Behind the hips of a walking robot, loose loops of 7 mm motor cable hang up to 250 mm to either side of the middle, and something must keep them from falling into the moving hip joints. It is held on a flat, upright pelvis face, 60 mm wide and 40 mm high, which has two M5 threads 8 mm to each side of the middle and 18 mm below the top edge. Allow for a snagged cable pulling 50 N at either end, in any direction. Yearly need: two.

A plain bar does this job, so I saw it from 10 x 20 mm flat stock, round its edges and drill it. At 570 mm it reaches 285 mm to each side, past the outermost loops. The 20 mm side stands upright and fits on the 40 mm high face.

The worst pull is backward or forward, across the thin side. At the screws, 277 mm from the end, 50 N makes 13.9 N m. The 5.5 mm hole leaves 14.5 mm of height there, less the rounded edges, so the stress is about 61 MPa, and the end gives by about 3 mm. In 7075-T6 the bar springs back from that. Two clearance holes at ±8 mm take the M5 screws. Anodising keeps the surface from rubbing grey onto the cables.

Sharp edges can cut the insulation of cables that rub on them at every step. So all outer edges, those of the sawn ends too, have a 2 mm radius, cut ahead of anodising. It costs little strength: with sharp edges the stress at the screws would be about 57 MPa.

CAD program (CadQuery, mm):

```python
"""Cable bar. Keeps the legs' cable loops off the hips."""

import cadquery as cq

CLEAR = {3: 3.4, 4: 4.5, 5: 5.5, 6: 6.6, 8: 9}
CABLE_BAR = (570, 10, 20)
CABLE_BAR_SCREW_X = 8
CABLE_BAR_EDGE = 2  # radius of all outer edges, since the cables rub on them
SIDES = (-1, 1)

bar = (
    cq.Workplane("XY")
    .box(*CABLE_BAR)
    .edges()
    .fillet(CABLE_BAR_EDGE)
)

holes = (
    cq.Workplane("XZ", origin=(0, CABLE_BAR[1] / 2, 0))
    .pushPoints([(s * CABLE_BAR_SCREW_X, 0) for s in SIDES])
    .circle(CLEAR[5] / 2)
    .extrude(CABLE_BAR[1])
)

result = bar.cut(holes)
```
